Behind a robot's rear panel, a push rod slides three charging blades out to a dock. One part must carry rail and push rod, and stop the stroke. Yearly need: 120.

Datum: the middle of the blades, at the panel's inner face.
- The panel has a 52 × 12 mm window round the datum and four M4 screws from outside, at ±34 mm across and ±8 mm in height.
- Rail: 9 mm wide, 60 mm long, threads M3 from below, 16 and 56 mm in from the panel.
- Push rod: body 18 × 90 mm, threads M3 from below, 82 and 146 mm in.
- Both stand 22 mm below the blades' middle.
- The blade carrier, 60 mm wide, reaches from the blades' middle to 12 mm below it. Its front must stop 3 mm from the panel.
- Push: 80 N at most, 6 mm below the datum.
- Room: 60 mm to each side, 165 mm in, 35 mm down.

Rail and push rod need one common bed, and the bed needs a face on the panel. That is an L, so one bend in 3 mm 5052 sheet makes it; it is laser cut and anodised.

The bed is 90 mm wide and 160 mm long, which just carries the push rod's far end at 159 mm. Four 3.4 mm holes take the screws from below.

The upright flange rises to 20 mm above the blades. It repeats the panel's 52 × 12 mm window and has four 7.4 mm holes for pressed-in M4 nuts, so the panel's screws can be driven from outside. Its inner face lies 3 mm from the panel and is the carrier's stop, with no extra part. Common clinch nuts can spoil this: they stand 2 mm proud of that face, and their 7.9 mm bodies clear the carrier's sides by only 0.05 mm, while the rail can shift 0.2 mm in its screw holes. A carrier that catches them stops 5 mm from the panel, so the nuts are self-clinching ones that lie flush in 3 mm sheet. Screw ends that come through them pass 2 mm beside the carrier.

When the rod stalls there, 80 N acts about 17.5 mm above the bed's middle. That is 1,400 N·mm on a section of 135 mm³, or 10 MPa.

CAD program (build123d, mm):

```python
"""Charger bracket."""

import math
from build123d import *

SHEET, BEND_R = 3, 3
CHARGE_STROKE = 30
CHARGE_BED_Z = -22
CHARGE_BED_L = 160
CHARGE_BED_W = 90
CHARGE_FLANGE_TOP, CHARGE_WINDOW, CHARGE_SCREWS = 20, (52, 12), (68, 16)
CARRIER = (60, 36, 12)
CARRIER_Y = -SHEET - CHARGE_STROKE - CARRIER[1] / 2
RAIL_Y = -36
RAIL_SCREWS = (0, 40)
PUSHER, PUSHER_SCREWS = (18, 90, 24), (0, 64)
PUSHER_Y = CARRIER_Y - CARRIER[1] / 2 - PUSHER[1] / 2
CLEAR = {2: 2.4, 3: 3.4, 4: 4.5, 5: 5.5, 6: 6.6, 8: 9}
FLUSH_NUT_D = 7.4  # hole of an M4 self-clinching nut that lies flush with both faces of the sheet, clear of the carrier


def grid(dx, dy, about=(0, 0)):
    """The corners of a rectangle, or the ends of a line if one side is 0."""
    return [(about[0] + x, about[1] + y) for x in sorted({-dx / 2, dx / 2}) for y in sorted({-dy / 2, dy / 2})]


def rounded(corners):
    """The face inside corners (x, y) or (x, y, radius)."""
    points, ends = [Vector(c[0], c[1]) for c in corners], []
    for k, p in enumerate(points):
        a, b = (points[k - 1] - p).normalized(), (points[(k + 1) % len(points)] - p).normalized()
        r, half = corners[k][2] if len(corners[k]) > 2 else 0, math.radians(a.get_angle(b)) / 2
        ends.append((p + a * (r / math.tan(half)), p + (a + b).normalized() * (r / math.sin(half) - r), p + b * (r / math.tan(half))) if r else (p, p, p))
    edges = []
    for before, (start, middle, end) in zip([ends[-1], *ends], ends):
        if (start - before[2]).length > 1e-6:
            edges.append(Edge.make_line(before[2], start))
        if start != end:
            edges.append(Edge.make_three_point_arc(start, middle, end))
    face = Face(Wire(edges))
    return face if face.normal_at().Z > 0 else -face


def bent(line, t, r):
    """The section of sheet t thick that lies to the left of line, with inner bend radius r."""
    points, near, far = [Vector(*p) for p in line], [], []
    for k, p in enumerate(points):
        a = (p - points[k - 1] if k else points[1] - p).normalized()
        b = (points[k + 1] - p).normalized() if k < len(points) - 1 else a
        turn, q = a.cross(b).Z, p + Vector(0, 0, 1).cross(a + b) * (t / (1 + a.dot(b)))
        near.append((p.X, p.Y, 0 if abs(turn) < 1e-6 else r + t * (turn > 0)))
        far.append((q.X, q.Y, 0 if abs(turn) < 1e-6 else r + t * (turn < 0)))
    return rounded(near + far[::-1])


BED_SCREWS = grid(*RAIL_SCREWS, (0, RAIL_Y)) + grid(*PUSHER_SCREWS, (0, PUSHER_Y))

with BuildPart() as bracket:
    extrude(Plane.YZ * bent([(-CHARGE_BED_L, CHARGE_BED_Z - SHEET), (0, CHARGE_BED_Z - SHEET), (0, CHARGE_FLANGE_TOP)], SHEET, BEND_R), CHARGE_BED_W / 2, both=True)
    with BuildSketch(Plane.XZ):
        RectangleRounded(*CHARGE_WINDOW, 3)
        with Locations(grid(*CHARGE_SCREWS)):
            Circle(FLUSH_NUT_D / 2)
    extrude(amount=SHEET, mode=Mode.SUBTRACT)
    with Locations([(x, y, CHARGE_BED_Z) for x, y in BED_SCREWS]):
        Hole(CLEAR[3] / 2, SHEET)

result = bracket.part
```
